Design the casing section of a multistage coolant pump. Eleven identical sections stack at 21 mm pitch; we need 88,000 a year. Take the axis and the section's upper seating face as datum, z up.

The top section enters a socket of 80.1 mm bore, 3.2 mm deep, and seats on a gasket of 80.5 to 87 mm diameter. The bottom one receives an 80 mm spigot, 3 mm high. In six sections an impeller neck of 30.6 mm passes down through the floor. A loose seal ring round it, 40.7 mm outside, lies on the floor at z = 3. In seven sections six guide vanes hang under the floor, each held by a 1 × 0.5 mm tab on a 69.1 mm circle. Their 76 mm cover plate goes in from below.

Two straps pass outside, 88.2 mm apart. Loads are 5 bar inside and 5.4 kN of axial clamping, in water-based coolant.

The section must centre, seal and space itself, with no separate rings. I draw it as a cup from 0.8 mm stainless 304; 88,000 a year justify the tools.

The floor is raised 3 mm on an 80 mm step, which fits the socket above. At the open end the wall is rolled in to an 80.1 mm bore, so each section takes the next one's step with 0.1 mm play. A 0.2 mm chamfer leads it in. The 76 mm plate still passes through that bore. Rolling on a sizing mandrel holds both bore and pitch.

The wall is 88 mm outside, just inside the straps. At 5 bar its hoop stress is 0.5 × 43.2 / 0.8 = 27 MPa, and clamping adds 5,400 / 219 = 25 MPa of compression.

The floor hole is 33 mm: 1.2 mm clear of the impeller neck all round, with a 3.85 mm wide seat left for the ring. Six 1.2 mm holes take the vane tabs and are welded shut; without vanes they stay open, harmlessly.

The part in CadQuery (millimetres):

```python
"""Chamber."""

import math

import cadquery as cq

PITCH = 21
STACK_R = 44
SHEET, STEP_R, STEP_H, RIM_R, FLOOR_HOLE = 0.8, 40, 3, 40.05, 33
VANES = 6
VANE_T = 0.5
TAB_HOLE = 1.2
TAB_AT = (0.2, 0.8)
VANE = (20, 20, 46, 78, 5.5)

# bend radii, inside and outside the sheet
INNER, OUTER = SHEET, 2 * SHEET
STEP_INNER, STEP_OUTER = 0.3, 0.3 + SHEET


def tab_hole(vane):
    """Radius and angle, about the chamber's axis, of the first vane's first tab."""
    centre, radius, start, angle, _ = vane
    turn = math.radians(start + TAB_AT[0] * angle)
    x = centre + (radius + VANE_T / 2) * math.cos(turn)
    y = (radius + VANE_T / 2) * math.sin(turn)
    return math.hypot(x, y), math.degrees(math.atan2(y, x))


chamber = (
    cq.Workplane("XZ")
    # outside of the sheet, from the rim up to the floor hole
    .moveTo(RIM_R, -PITCH)
    .lineTo(STACK_R - OUTER, -PITCH)
    .tangentArcPoint((OUTER, OUTER))
    .lineTo(STACK_R, -OUTER)
    .tangentArcPoint((-OUTER, OUTER))
    .lineTo(STEP_R + STEP_INNER, 0)
    .tangentArcPoint((-STEP_INNER, STEP_INNER))
    .lineTo(STEP_R, STEP_H - OUTER)
    .tangentArcPoint((-OUTER, OUTER))
    .lineTo(FLOOR_HOLE / 2, STEP_H)
    # inside of the sheet, back down to the rim
    .lineTo(FLOOR_HOLE / 2, STEP_H - SHEET)
    .lineTo(STEP_R - OUTER, STEP_H - SHEET)
    .tangentArcPoint((INNER, -INNER))
    .lineTo(STEP_R - SHEET, STEP_INNER)
    .tangentArcPoint((STEP_OUTER, -STEP_OUTER))
    .lineTo(STACK_R - OUTER, -SHEET)
    .tangentArcPoint((INNER, -INNER))
    .lineTo(STACK_R - SHEET, -PITCH + OUTER)
    .tangentArcPoint((-INNER, -INNER))
    .lineTo(RIM_R, -PITCH + SHEET)
    .close()
    .revolve(360, (0, 0), (0, 1))
)

chamber = chamber.faces("<Z").edges(cq.selectors.RadiusNthSelector(0)).chamfer(0.2)

tab_r, tab_angle = tab_hole(VANE)
tab_holes = (
    cq.Workplane("XY")
    .polarArray(tab_r, tab_angle, 360, VANES)
    .circle(TAB_HOLE / 2)
    .extrude(2 * STEP_H)
)

result = chamber.cut(tab_holes)
```
